- Carries charging current from a dock's sprung contact into a floor-cleaning robot: 19 V, up to 1 A.
- Datum: the pad's centre on the outer face of a plastic cover, which is 1.6 mm thick there.
- The flat outside is 23.7 mm across the robot by 19.7 mm along it. The dock's contact may land several millimetres off centre.
- The cover has two slots, 4.4 mm wide, from 8.0 to 9.9 mm either side of the centre across the robot.
- Inside, a spring pin with a 1.6 mm tip presses down toward the cover, 5.6 mm from the centre on the outboard side. It needs a conducting face about 2 mm above the datum.
- No lead may be attached to the cover.
- Wiped at every docking; damp floors and dust.
- Needed: 120,000 a year.

One piece of metal can be both the outer contact and the inner one, so no solder joint or lead is needed. I stamp it from 0.38 mm brass C260, which conducts well and takes tight bends, and plate it with nickel against wear and damp.

The outer face is 15 × 13.5 mm, with corners of 1 mm, which gives the dock's contact room to miss. A tab 4 mm wide leaves each end, passes up through its slot and folds back over the inside of the cover. The bends have a 0.4 mm inner radius, and the folded part lies 1.6 mm above the cover's outer face, so the two tabs clamp the cover.

Each folded tab runs from about 8.1 to 3.6 mm off centre. The spring pin at 5.6 mm lands near its middle, on a face 1.98 mm up. Both tabs are alike, so the pad can go in either way round.

The model, in OpenSCAD:

```openscad
// Charging pad.

$fn = 96;

THIN = 1.6;
PAD_SIZE = [13.5, 17];
PAD_T = 0.38;
PAD_TAB = 4;

PAD_BEND_R = 0.4;
PAD_LEG = THIN - 0.4 * 2;
PAD_FOLD = 4.5;
folded = true;

half = PAD_SIZE[1] / 2;
run = half - 0.4;                // centre to the start of the bend
bend = PAD_BEND_R + PAD_T;       // outer radius of the bend
leg = folded ? PAD_LEG : PAD_LEG + PI / 2 * (PAD_BEND_R + PAD_T / 2) + PAD_FOLD;
eps = 0.01;

// A rectangle with rounded corners
module rounded(x0, x1, y0, y1, r) {
    hull()
        for (x = [x0 + r, x1 - r], y = [y0 + r, y1 - r])
            translate([x, y]) circle(r);
}

module block(x0, x1, y0, y1, z0, z1, r) {
    translate([0, 0, z0])
        linear_extrude(z1 - z0)
            rounded(x0, x1, y0, y1, r);
}

// The section of the strip: along the pad, up both legs and back over it
module bent_strip() {
    top = PAD_BEND_R + leg + bend;
    inner = run + PAD_BEND_R;
    open_x = folded ? run - PAD_FOLD : run + bend + eps;
    open_z = folded ? PAD_BEND_R : PAD_BEND_R + leg;

    difference() {
        rounded(-run - bend, run + bend, -PAD_T, top, bend);
        rounded(-inner, inner, 0, top - PAD_T, PAD_BEND_R);
        translate([-open_x, open_z])
            square([2 * open_x, top - open_z + eps]);
    }
}

module contact() {
    block(1 - half, half - 1, -PAD_SIZE[0] / 2, PAD_SIZE[0] / 2, -PAD_T, 0, 1);
    rotate([90, 0, 0])
        linear_extrude(PAD_TAB, center = true)
            bent_strip();
}

contact();
```
